The hood is the top of a floor-standing cryostat microtome, above a seam that rises 5° to the rear. Measure from the seam, the centre line and the cabinet's front line.

At the seam the body is 700 mm wide and runs from 200 mm ahead of the front line to about 572 mm behind it. Four blocks inside the side walls, 30 and 480 mm behind the line, rest on the cabinet and carry the hood.

Two window tracks below stand 70 mm above the seam. The window between them is 410 mm wide and 230 mm long. It comes out through the hood, front edge first, and hands reach in the same way.

A touchscreen, 235 × 143 mm with 224 × 126 mm visible, must face the seated operator from behind that opening. A keypad goes at the left, 307 mm from the centre; its body is 21.7 × 107.7 mm and its flange 36 × 124 mm.

The screen runs on 24 V, the keypad on 5 V. Surfaces are wiped with 70% ethanol. 200 a year.

At 200 a year an injection tool for a 700 × 772 mm cover wouldn't pay, so the hood is vacuum formed. ABS V0 is flame rated, which I want where electrics are attached. The skin is 3.9 mm, the side walls have 3° of draft to leave the tool, and their outer edges are rounded to 16 mm.

The opening lies in a dish whose floor is 75 mm above the seam. Its underside, at 71.1 mm, passes 1.1 mm over the window tracks. The opening is 416 × 212 mm, so the window comes out with 3 mm to spare at its left and right. It is 18 mm longer than the opening, so its front is raised first and it is drawn out forward.

Behind it a raised pod holds the screen at 44° to the seam, 49° to level, facing the operator. Its cut-out is the visible 224 × 126 mm, and the screen's border bears on the skin behind. The keypad's cut-out is 22 × 108 mm, covered by its flange.

The skin ends 0.4 mm above the seam, so the blocks carry the hood and not its thin edge.

The model, in CadQuery:

```python
"""Hood."""

from math import copysign, hypot, radians, tan
import cadquery as cq

HALF = 350
SKIN, DRAFT, SEAM_GAP = 3.9, 3, 0.4  # skin thickness, side walls' draft in degrees, gap above the seam
HOOD_SIDE = [(-201, -10, 0), (-191, 98, 26), (110, 133, 200), (359, 155, 200), (563, 155, 20), (573, -10, 0)]
DISH_Z, POD_Y, POD_ANGLE = 75, 253, 44
OPENING_X, OPENING_Y = 208, (-47, 165)
SCREEN = cq.Location((0, POD_Y, DISH_Z), (1, 0, 0), POD_ANGLE) * cq.Location((0, 70, 0))
KEYPAD = cq.Location((-307, 110, 133), (1, 0, 0), 6.63) * cq.Location((0, -72, 0))
SCREEN_CUT = (224, 126)
KEYPAD_CUT = (22, 108)


def block(xs, ys, zs):
    return cq.Workplane("XY", origin=(xs[0], ys[0], zs[0])).box(
        xs[1] - xs[0], ys[1] - ys[0], zs[1] - zs[0], centered=False
    )


def prism(outline, span, plane="XY", inset=0):
    profile = cq.Workplane(plane).workplane(offset=span[0]).polyline(outline).close()
    if inset:
        profile = profile.offset2D(-inset, "intersection")
    return profile.extrude(span[1] - span[0])


def window(place, w, h, r, reach):
    tool = cq.Workplane("XY").box(w, h, 2 * reach).edges("|Z").fillet(r)
    return cq.Workplane(obj=tool.val().moved(place))


def new_edges(combined, *parts):
    """The edges of the combined body along which its parts meet."""
    old = cq.Compound.makeCompound([e for part in parts for e in part.edges().vals()])
    return combined.edges().filter(
        lambda e: cq.Vertex.makeVertex(*e.positionAt(0.5).toTuple()).distance(old) > 0.01
    )


def crown(side, inset):
    """A formed body of the cabinet's width from its side view (y, z, radius), with draft and round edges."""
    corners = [cq.Vector(y, z) for y, z, _ in side]
    profile = cq.Workplane("YZ", origin=(-HALF - 5, 0, 0)).moveTo(corners[0].x, corners[0].y)
    for before, corner, after, (_, _, r) in zip(corners, corners[1:], corners[2:], side[1:]):
        back, ahead = (before - corner).normalized(), (after - corner).normalized()
        setback = r / tan(back.getAngle(ahead) / 2)
        start, end = corner + back * setback, corner + ahead * setback
        profile = profile.lineTo(start.x, start.y).tangentArcPoint((end.x, end.y), relative=False)
    profile = profile.lineTo(corners[-1].x, corners[-1].y).close()
    if inset:
        profile = profile.offset2D(-inset, "intersection")
    body = profile.extrude(2 * (HALF + 5))
    flank = [(HALF - inset - z * tan(radians(DRAFT)), z) for z in (-20, 300)]
    body = body.intersect(prism([*flank, *[(-x, z) for x, z in flank[::-1]]], (-600, 300), "XZ"))
    return body.edges().filter(lambda e: e.Center().z > 0 and abs(e.Center().x) > 1).fillet(16 - inset)


def dish_form(inset):
    """The dish round the window, with its floor and walls set outward by the inset."""

    def wall(low, high, z):
        slope = (high - low) / (160 - DISH_Z)
        return low + slope * (z - DISH_Z) + copysign(inset * hypot(1, slope), slope)

    sections = []
    for z in (DISH_Z - inset, 160 + inset):
        x = wall(230, 305, z)
        front, back = wall(-62, -290, z), wall(POD_Y + 5, 375, z)
        corners = [(-x, front, z), (x, front, z), (x, back, z), (-x, back, z)]
        sections.append(cq.Wire.makePolygon([cq.Vector(*c) for c in corners], close=True))
    dish = cq.Workplane(obj=cq.Solid.makeLoft(sections, True))
    return dish.edges().filter(lambda e: e.Center().z < 150).fillet(30 + inset)


def pod_form(inset):
    """The pod for the screen."""
    foot, crest = ((SCREEN * cq.Location((0, y, 0))).toTuple()[0][1:] for y in (-100, 82))
    side = [foot, crest, (crest[0] + 20, crest[1]), (460, 140), (460, foot[1])]
    pod = prism(side, (-160, 160), "YZ", inset)
    pod = pod.intersect(prism([(-152, 40), (152, 40), (140, 190), (-140, 190)], (-470, -200), "XZ", inset))
    return pod.edges().filter(lambda e: e.Center().z > 105).fillet(8 - inset)


def hood_form(inset=0):
    """The crown, less the dish round the window, with the pod for the screen."""
    body, dish, pod = crown(HOOD_SIDE, inset), dish_form(inset), pod_form(inset)
    body = new_edges(body.cut(dish), body, dish).fillet(16 - inset)
    return new_edges(body.union(pod), body, pod).fillet(5 + inset)


opening = block((-OPENING_X, OPENING_X), OPENING_Y, (DISH_Z - 10, DISH_Z + 10)).edges("|Z").fillet(4)

result = (
    hood_form()
    .cut(hood_form(SKIN))
    .cut(block((-400, 400), (-300, 650), (-50, SEAM_GAP)))
    .cut(opening)
    .cut(window(SCREEN, *SCREEN_CUT, 4, SKIN + 1))
    .cut(window(KEYPAD, *KEYPAD_CUT, 4, SKIN + 1))
)
```
